Needed: a base that holds five foil antennas in one plane, inside a plastic tray that looks down at the ground. 2 a year.

Datum: middle of the tray's rear face, x forward, y across. The tray's outer corners are at (0, ±76), (84, ±146), (182, ±146) and (266, ±50), and its walls are 3 thick. At the rear, thickened pads reach forward to x = 8 wherever |y| is over 44.

The antennas are centred at (130, 0), (130, ±100), (30, 0) and (230, 0). Each is a pair of 0.46 mm foil leaves under a plastic hood, all glued down. A camera, 68 long in x and 17 wide, stands on the tray's floor at (54, 68). The floor has 5 mm drains at (215, ±75). Rain gets in. The radar looks through your piece.

The leaves need a flat face that glue holds to and that does not conduct. A printed floor is too uneven for foil of 0.46 mm, so I add a sheet of 1.5 mm acrylic, laser cut. It lies on the tray's floor, which carries it, so it can be thin.

The outline is the tray's inside less 0.5 mm all round. Two notches clear the rear pads by the same amount, so the sheet drops in from above and the walls set its place.

The camera's cut-out is 68.6 × 17.6 mm and lets the camera reach the floor beneath. The drain holes are 6 mm over the floor's 5 mm, so a small shift of the sheet does not close them.

CAD program (CadQuery, mm):

```python
"""Antenna panel.

The origin is 84 behind the middle of the tray's rear face, and x points backward: the brief's (x, y) is (-84 - x, y) here. The sheet's underside is z = 0.
"""

import cadquery as cq

WALL = 3
NECK_X = -84
NECK_Y = 76
NOSE_OUTLINE = [(NECK_X, NECK_Y), (-168, 146), (-266, 146), (-350, 50)]
NECK_WALL = 8
NECK_PAD_Y = 44
NOSE_X = -214
PANEL_T = 1.5
DRAINS = [(NOSE_X - 85, s * 75) for s in (-1, 1)]
CAMERA_AT, CAMERA = (-138, 68), (68, 17, 7.5)


def mirrored(half):
    return [*half, *((x, -y) for x, y in reversed(half))]


def oblong(length, width, r, at):
    return (
        cq.Workplane("XY")
        .center(*at)
        .rect(length, width)
        .extrude(PANEL_T)
        .edges("|Z")
        .fillet(r)
    )


length, width, _ = CAMERA
panel = (
    cq.Workplane("XY")
    .polyline(mirrored(NOSE_OUTLINE))
    .close()
    .offset2D(-(WALL + 0.5), "intersection")
    .extrude(PANEL_T)
    .edges("|Z")
    .fillet(4)
    .cut(oblong(length + 0.6, width + 0.6, 3, CAMERA_AT))
    .faces(">Z")
    .workplane(origin=(0, 0, 0))
    .pushPoints(DRAINS)
    .hole(6)
)
for s in (-1, 1):
    panel = panel.cut(oblong(2 * NECK_WALL + 1, NECK_PAD_Y + 1, 1, (NECK_X, s * 1.5 * NECK_PAD_Y)))

result = panel
```
